Please design the sliding knob with which the owner of a pool cleaner picks off or one of two modes. It moves in a pocket in the deck, 51 mm long, 16.6 mm wide and 2.5 mm deep, with round ends. The pocket's floor is 2.5 mm thick and has a central slot, 21 mm along the travel and 13 mm across. The three places lie 8 mm apart, so the full travel is 16 mm, and the slot should stop it at both ends.

Below the deck the knob carries a leaf spring and a magnet holder, 3.4 mm thick together. They bear on it 6.25 mm below the pocket's floor and have two 2.5 mm holes, 3.5 mm either side of the centre, across the travel. Shifting takes about 7 N, with a wet thumb. Expect sun and chlorinated or salt water. We need 30,000 a year.

A wet thumb must move it against 7 N, and it must slide without grease. Acetal slides well on the deck's plastic, and injection moulding gives knob and stem in one shot. Plain acetal chalks and turns brittle in the sun, so it must be a UV-stabilised copolymer grade; salt water doesn't harm it, and a pool's weak chlorine attacks it only slowly.

The knob is 34 × 16 mm and 2.3 mm thick. It hides most of the slot and has 0.3 mm of play at each side. A cross rib, 15 mm wide and 5.2 mm high, gives the thumb its hold. With 7 N at its top, its 3.2 mm root sees about 1.4 MPa.

The stem is 12.5 × 5 mm. In the 21 mm slot that leaves exactly 16 mm of travel. It reaches 6.25 mm down, to the seat of the leaf spring. Two 1.7 mm pilot holes take 2.2 × 9.5 mm thread-forming screws, which enter by 9.5 − 3.4 = 6.1 mm. The holes are 6.85 mm deep, so 1.7 mm of the knob stays closed above them.

The model, in CadQuery:

```python
"""Mode slider. Origin on the pocket's floor."""

import cadquery as cq

WALL = 2.5
LEAST_DRAFT = 0.6
PILOT = {2.2: 1.7, 2.9: 2.3, 3.5: 2.8}  # for thread-forming screws
DECK_Z = 215
SLIDER_KNOB = (16, 34)
SLIDER_STEM = (12.5, 5)
DETENT_Z = 206.4
SLIDER_SCREWS = (-3.5, 3.5)

drop = DECK_Z - WALL - DETENT_Z + 0.15

knob = cq.Workplane("XY").slot2D(SLIDER_KNOB[1], SLIDER_KNOB[0], 90).extrude(2.3)
grip = (
    cq.Workplane("XY", origin=(0, 0, 2.3))
    .placeSketch(cq.Sketch().rect(SLIDER_KNOB[0] - 1, 3.2).vertices().fillet(1.5))
    .extrude(7.5 - 2.3, taper=4)
)
stem = cq.Workplane("XY").rect(*SLIDER_STEM).extrude(-drop, taper=LEAST_DRAFT)
pilots = (
    cq.Workplane("XY", origin=(0, 0, -drop))
    .pushPoints([(x, 0) for x in SLIDER_SCREWS])
    .circle(PILOT[2.2] / 2)
    .extrude(drop + 0.6)
)

result = knob.union(grip).union(stem).cut(pilots)
```
